The rotor of our servo motor carries two rows of eight arc magnets, and each row sits on one of these cores. Both cores are the same piece, joined face to face into a pack 25 mm long; 120,000 a year.

The magnets are 12.4 mm long and cover 42° each. Their inner radius is 13.9 mm, which includes 0.05 mm for glue. They are bonded before they are magnetised, and a band goes round them later. The shaft's seat is 16.03 mm in diameter and must drive the pack at 1.9 N·m peak and up to 4,500 rpm.

The stator has twelve slots. The motor must turn evenly at low speed, so arrange the two rows to cancel the cogging. An assembler shouldn't need a gauge to get that angle, or the magnets' spacing, right.

Twelve slots and eight poles cog 24 times a turn, every 15°. Two rows set 7.5° apart pull in opposite phase, so the piece must build in that angle.

Each half has two tapered pegs and two matching dimples on one face, on a 22 mm circle. They are turned from the magnets' middles by half the stagger, so two equal halves, pegged face to face, come out 7.5° apart.

Eight ribs, 0.6 mm wide and 0.5 high, space the magnets. The 3° between magnets is 0.73 mm at that radius, so the ribs fit with a little play.

Pressing and sintering iron powder forms ribs, pegs and dimples in one stroke, and the steel closes the magnets' flux. The half is 12.5 mm long and 27.7 in diameter. Its 16 mm bore is finished true to the magnets' seat and presses onto the shaft with 0.03 mm of interference. Chamfers of 0.3 mm lead it on.

CAD program (FreeCAD, mm):

```python
"""Rotor core. Half of the magnets' back iron. Its ribs space one row of magnets, and two halves, pegged face to face, stagger the rows"""

import math
import FreeCAD as App
import Part
from FreeCAD import Vector

LEAD_IN = 0.3
CORE_SEAT_D = 16
SHEET = 0.5
SHEETS = 50
POLES = 8
STAGGER = 7.5
CORE_D = 27.7
RIB_W, RIB_H, CORE_PEG_D, CORE_PEG_H, CORE_PEG_PLAY, CORE_PEG_CIRCLE, CORE_PEG_DRAFT = 0.6, 0.5, 2.4, 0.8, 0.1, 22, 10
STACK_L = SHEETS * SHEET


def lean(depth, draft):
    return depth * math.tan(math.radians(draft))


def polar(radius, angle, z=0):
    a = math.radians(angle)
    return Vector(radius * math.cos(a), radius * math.sin(a), z)


def turned(profile):
    """A solid of revolution through (diameter, z) corners."""
    points = [Vector(d / 2, 0, z) for d, z in profile]
    section = Part.Face(Part.makePolygon(points + points[:1]))
    return section.revolve(Vector(0, 0, 0), Vector(0, 0, 1), 360)


def rotor_outline():
    """The magnets' seat, with a rib between each two."""
    r, w, fillet = CORE_D / 2, RIB_W / 2, RIB_W / 4
    tip = r + RIB_H
    root = math.sqrt(r**2 - w**2)
    m = fillet * (1 - math.sqrt(0.5))
    pitch = 360 / POLES
    corners = [
        (root, -w), (tip - fillet, -w), (tip - m, -w + m), (tip, -w + fillet),
        (tip, w - fillet), (tip - m, w - m), (tip - fillet, w), (root, w),
    ]
    edges = []
    for i in range(POLES):
        angle = (i + 0.5) * pitch
        turn = App.Rotation(Vector(0, 0, 1), angle)
        p = [turn.multVec(Vector(x, y, 0)) for x, y in corners]
        next_root = App.Rotation(Vector(0, 0, 1), angle + pitch).multVec(Vector(root, -w, 0))
        edges += [
            Part.LineSegment(p[0], p[1]).toShape(),
            Part.Arc(p[1], p[2], p[3]).toShape(),
            Part.LineSegment(p[3], p[4]).toShape(),
            Part.Arc(p[4], p[5], p[6]).toShape(),
            Part.LineSegment(p[6], p[7]).toShape(),
            Part.Arc(p[7], polar(r, angle + pitch / 2), next_root).toShape(),
        ]
    return Part.Face(Part.Wire(edges))


def cone(d, h, position):
    """A drafted peg, or a dimple where h is negative."""
    depth = abs(h)
    return Part.makeCone(d / 2, d / 2 - lean(depth, CORE_PEG_DRAFT), depth, position, Vector(0, 0, math.copysign(1, h)))


length, outline, c = STACK_L / 2, rotor_outline(), LEAD_IN
core = outline.extrude(Vector(0, 0, length))
core = core.cut(turned([(0, 0), (CORE_SEAT_D + 2 * c, 0), (CORE_SEAT_D, c), (CORE_SEAT_D, length - c), (CORE_SEAT_D + 2 * c, length), (0, length)]))
for half_turn in (0, 180):
    peg = cone(CORE_PEG_D, CORE_PEG_H, polar(CORE_PEG_CIRCLE / 2, STAGGER / 2 + 45 + half_turn, length))
    dimple = cone(CORE_PEG_D + CORE_PEG_PLAY, -CORE_PEG_H - CORE_PEG_PLAY, polar(CORE_PEG_CIRCLE / 2, STAGGER / 2 - 45 + half_turn, length))
    core = core.fuse(peg).cut(dimple)

result = core.removeSplitter()
Part.show(result)
```
